- The plate holds a small servo motor on a robot's elbow and lets its toothed belt be tensioned.
- Datum: the motor's axis at nominal belt length; x along the line to the driven pulley.
- Motor: 80 mm square flange, pilot 70 mm and 3 high, four 5.5 mm holes on a 90 mm circle at 45°; mass 2.5 kg.
- Support: a flat aluminium cover with four M5 threads, 9.5 deep, at (±30, ±45), and a large window between them for the pulley.
- Tension travel wanted: 2 mm either way along x.
- A cable box stands 42.3 mm from the axis on the driven pulley's side.
- Belt pull: about 160 N at peak, reversing.
- The support's screws must be reached with the motor in place.
- 300 a year, dry.

Fixed holes in the cover and a motor that has to move call for a plate between them. It is a flat steel piece of 80 x 104 x 6 mm, laser-cut, with the motor's threads tapped in a jig and a zinc coat.

The motor screws into the plate through its flange, in four M5 threads that use the full 6 mm. The plate is then screwed to the cover through four slots, 5.5 mm wide and with 4 mm between their end centres, which gives the 2 mm each way. The slots lie at y ±45, just outside the 80 mm motor, so a driver reaches them past its flange.

The width is held to the motor's own 80 mm. At 2 mm of travel the plate then still clears the cable box by 0.3 mm. The play of the M5 screws in the slots lets it go 0.25 mm further, where only 0.05 mm is left, so the belt is set within the 2 mm and the plate is not pushed to the slots' ends. The central hole is 70.3 mm, so the pilot places the motor to 0.15 mm, which is close enough for a belt.

CAD program (build123d, mm):

```python
"""Roll motor plate."""

import math
from typing import NamedTuple
from build123d import *

RIGHT = (1, 0, 0)
REAR = (0, 1, 0)
UP = (0, 0, 1)
PLUG, UNION = 14, 20  # fine threads M14 x 1.5 and M20 x 1.5 in the tables below; this plate has neither
PITCH = {3: 0.5, 4: 0.7, 5: 0.8, 6: 1.0, 8: 1.25, 10: 1.5, 12: 1.75, PLUG: 1.5, UNION: 1.5}
TAP_DRILL = {3: 2.5, 4: 3.3, 5: 4.2, 6: 5.0, 8: 6.8, 10: 8.5, 12: 10.2, PLUG: 12.5, UNION: 18.5}
CLEAR = {3: 3.4, 4: 4.5, 5: 5.5, 6: 6.6, 8: 9, 10: 11, 12: 13.5, 16: 18}
DRILL_POINT = 140


def facing(way, x=0.0, y=0.0, z=0.0):
    """The plane through a point whose normal is that way."""
    return Plane((x, y, z), x_dir=REAR if way[0] else RIGHT, z_dir=way)


def polar(r, angle):
    return r * math.cos(math.radians(angle)), r * math.sin(math.radians(angle))


def circle_of(count, pcd, start=0.0):
    return [polar(pcd / 2, start + 360 * k / count) for k in range(count)]


def corners(u, v, at=(0, 0)):
    return [(at[0] + a * u, at[1] + b * v) for a, b in ((1, 1), (-1, 1), (-1, -1), (1, -1))]


class Holes(NamedTuple):
    """A pattern of like holes in a face. kind: through, tapped (blind), tapped through, reamed (blind), reamed through or flat."""

    face: Plane
    points: list
    d: float
    depth: float
    kind: str = "through"

    @property
    def drilled(self):
        """Diameter and full-diameter depth of the drilled hole."""
        if self.kind.startswith("tapped"):
            return TAP_DRILL[self.d], self.depth + 3 * PITCH[self.d] * (self.kind == "tapped")
        if self.kind.startswith("reamed"):
            return round(self.d - (0.2 if self.d < 13 else 0.5), 1), self.depth + (self.kind == "reamed")
        return self.d, self.depth

    def places(self, link=Location(), lift=0.0):
        return [link * self.face.location * Pos(u, v, lift) for u, v in self.points]

    def threads(self):
        ends = [[list(self.face.from_local_coords((u, v, w))) for w in (0, -self.depth)] for u, v in self.points]
        return [{"male": False, "d": self.d, "pitch": PITCH[self.d], "from": a, "to": b} for a, b in ends]


class Servo(NamedTuple):
    """A housed AC servo motor: flange on z = 0, shaft up, elbow plugs (x, z, diameter, stand-off, length) on +y.

    edge: the radius round the cap's end; lid: the height of the round lid on it; hoods: the width of bevelled hoods in place of the plugs' elbows."""

    frame: float
    length: float
    flange: float
    cap: float
    pilot: tuple
    pcd: float
    screw: int
    shaft: tuple
    shoulder: float
    key: tuple
    end_screw: int
    plugs: list
    edge: float = 1
    lid: float = 0
    hoods: float = 0

    @property
    def points(self):
        return circle_of(4, self.pcd, 45)

    @property
    def end_hole(self):
        return Holes(facing(UP, z=self.shaft[1]), [(0, 0)], self.end_screw, 3 * self.end_screw, "tapped")


ROLL_MOTOR = Servo(80, 136, 8, 24, (70, 3), 90, 5, (14, 35), 5, (5, 2), 5, [(14, -98, 14, 9, 14), (-14, -124, 12, 9, 14)])
BELT_PITCH = 5
LARGE_TEETH = 30
SLEEVE_TEETH = 48
ROLL_BELT = 370


def centres(belt, small, large):
    free = (belt - BELT_PITCH * (small + large) / 2) / 4
    return free + math.sqrt(free**2 - (BELT_PITCH * (large - small) / math.pi) ** 2 / 8)


ROLL_MOTOR_AT = centres(ROLL_BELT, LARGE_TEETH, SLEEVE_TEETH)
COVER_THICK = 14
ROLL_PLATE = (80, 104, 6)
ROLL_PLATE_SLOTS = (30, 45)
COVER_FACE = facing(UP, z=COVER_THICK)
ROLL_PLATE_TAPS = Holes(COVER_FACE, corners(*ROLL_PLATE_SLOTS, (ROLL_MOTOR_AT, 0)), 5, 9.5, "tapped")
ROLL_MOTOR_TAPS = Holes(facing(UP, z=ROLL_PLATE[2]), ROLL_MOTOR.points, ROLL_MOTOR.screw, ROLL_PLATE[2], "tapped through")
PLATE_SLIDE = 4


def outline(points):
    """A face through (u, v) corners; (u, v, radius) rounds that corner."""
    spots, runs = [Vector(*p[:2]) for p in points], []
    for k, p in enumerate(points):
        here = spots[k]
        if len(p) < 3:
            runs.append([here])
            continue
        a, b = (spots[k - 1] - here).normalized(), (spots[(k + 1) % len(spots)] - here).normalized()
        half = math.acos(a.dot(b)) / 2
        runs.append([here + a * (p[2] / math.tan(half)), here + (a + b).normalized() * (p[2] / math.sin(half) - p[2]), here + b * (p[2] / math.tan(half))])
    edges = []
    for run, after in zip(runs, runs[1:] + runs[:1]):
        if len(run) == 3:
            edges.append(Edge.make_three_point_arc(*run))
        if (run[-1] - after[0]).length > 1e-6:
            edges.append(Edge.make_line(run[-1], after[0]))
    return upward(Face(Wire(edges)))


def upward(face):
    return face if face.normal_at().Z > 0 else -face


def panel(u0, u1, v0, v1, r=0.0):
    return outline([(*p, r) if r else p for p in ((u0, v0), (u1, v0), (u1, v1), (u0, v1))])


def centred(wide, high, r=0.0, at=(0, 0)):
    return panel(at[0] - wide / 2, at[0] + wide / 2, at[1] - high / 2, at[1] + high / 2, r)


def disc(d, at=(0, 0)):
    return Face(Wire.make_circle(d / 2, Plane((*at, 0))))


def wrap(a, ra, b, rb):
    """The face inside a band that is drawn round two circles."""
    a, b = Vector(*a), Vector(*b)
    along = math.degrees(math.atan2(b.Y - a.Y, b.X - a.X))
    spread = math.degrees(math.acos((ra - rb) / (b - a).length))
    first, second = [a + polar(ra, along + t) for t in (spread, 180, -spread)], [b + polar(rb, along + t) for t in (-spread, 0, spread)]
    return upward(Face(Wire([Edge.make_three_point_arc(*first), Edge.make_line(first[2], second[0]), Edge.make_three_point_arc(*second), Edge.make_line(second[2], first[0])])))


def prism(sketch, plane, start, end, taper=0.0, mode=Mode.ADD):
    """Extrudes the sketch from start to end along the plane's normal; its sides lean in by the taper."""
    way = plane.z_dir * math.copysign(1, end - start)
    solid = extrude(plane.offset(start) * sketch, amount=abs(end - start), dir=way, mode=Mode.PRIVATE).solid()
    if taper:
        sides = [f for f in solid.faces() if abs(f.normal_at().dot(way)) < 0.5]
        solid = solid.draft(sides, Plane(plane.offset(start).origin, z_dir=way), taper)
    if mode != Mode.PRIVATE:
        add(solid, mode=mode)
    return solid


def spun(points, plane=Plane.XY, mode=Mode.ADD):
    """Revolves (r, z) corners about the plane's normal."""
    return revolve(Plane(plane.origin, plane.x_dir, -plane.y_dir) * outline(points), Axis(plane.origin, plane.z_dir), mode=mode)


def drill(*patterns):
    for holes in patterns:
        r, (d, deep) = holes.d / 2, holes.drilled
        points = [(0, 0.5), (r, 0.5), (r, -holes.depth)]
        if holes.kind in ("tapped", "reamed"):
            points += [(d / 2, -holes.depth), (d / 2, -deep), (0, -deep - d / 2 / math.tan(math.radians(DRILL_POINT / 2)))]
        else:
            points += [(0, -holes.depth)]
        cutter = spun(points, mode=Mode.PRIVATE)
        add([place * cutter for place in holes.places()], mode=Mode.SUBTRACT)


def plate(sketch, thick, *cuts, taps=(), top=False):
    """A flat piece on z = 0, or with top under it."""
    start = -thick * top
    with BuildPart() as part:
        prism(sketch, Plane.XY, start, start + thick)
        add([prism(cut, Plane.XY, start, start + thick, mode=Mode.PRIVATE) for cut in cuts], mode=Mode.SUBTRACT)
        drill(*taps)
    return part.part


size = ROLL_PLATE
slots = ROLL_PLATE_SLOTS
screw = ROLL_PLATE_TAPS.d
m = ROLL_MOTOR
taps = ROLL_MOTOR_TAPS

slots = [wrap((u - PLATE_SLIDE / 2, v), CLEAR[screw] / 2, (u + PLATE_SLIDE / 2, v), CLEAR[screw] / 2) for u, v in corners(*slots)]

result = plate(centred(*size[:2], 4), size[2], disc(m.pilot[0] + 0.3), *slots, taps=[taps])
```
